A metronome's pendulum turns on a thin shaft held by two of these bearings. Friction here directly disturbs the slow tempi.

- Shaft: hardened steel, 1.2 mm in diameter, rocking up to 208 times a minute.
- Seat: a 3.5 mm hole in an arm of 1.2 mm steel sheet. After bending, the arm may be 2 degrees out of square with the shaft, and the shaft must still turn freely.
- A shoulder on the shaft assembly runs beside the bearing. It needs a smooth face to touch, 1 mm out from the arm.
- Load: about 0.4 N in use; 15 N across the shaft when the pendulum is forced against its stop.
- It must stay in the arm without further parts.
- 100,000 a year, two in each metronome.

The arm's 2 degrees decide the bore. With a 1.25 mm hole on the 1.2 mm shaft, a bearing surface as long as the whole 3 mm bush would bind at 0.05/3, about 1 degree. So the land is only 1.2 mm long, which allows 0.05/1.2, or 2.4 degrees. Behind it the bore opens to 2 mm.

Free-cutting brass suits the hardened shaft and comes off an automatic lathe complete in one chucking; only the land is reamed afterwards. At 15 N it carries 15/(1.2 × 1.2) = 10 MPa, which is little.

A flange 5 mm wide and 1 mm thick sets the depth and gives the shoulder its face. The seat is knurled to 3.54 mm, for a press fit in the 3.5 mm hole, and its end is reduced to 3.14 mm so that it starts straight.

The part in FreeCAD (millimetres):

```python
"""Bush."""

import FreeCAD as App
import Part
from FreeCAD import Vector

BORE = 1.25
BUSH_D, BUSH_L, BUSH_LAND, FLANGE_D, FLANGE_T = 3.5, 2, 1.2, 5, 1


def turned(profile):
    """A round piece from its outline of (radius, z)."""
    points = [Vector(r, 0, z) for r, z in profile]
    outline = Part.makePolygon(points + points[:1])
    return Part.Face(outline).revolve(Vector(0, 0, 0), Vector(0, 0, 1), 360)


BUSH_SEAT = BUSH_D + 0.04
RELIEF_D = 2


def bush_outside(length):
    return [
        (FLANGE_D / 2, -FLANGE_T),
        (FLANGE_D / 2, 0),
        (BUSH_SEAT / 2, 0),
        (BUSH_SEAT / 2, BUSH_L - 0.3),
        (BUSH_SEAT / 2 - 0.2, BUSH_L - 0.1),
        (BUSH_SEAT / 2 - 0.2, length),
    ]


land = BUSH_LAND - FLANGE_T

result = turned(
    bush_outside(BUSH_L)
    + [
        (RELIEF_D / 2, BUSH_L),
        (RELIEF_D / 2, land + 0.14),
        (BORE / 2, land),
        (BORE / 2, -FLANGE_T),
    ]
)
Part.show(result)
```
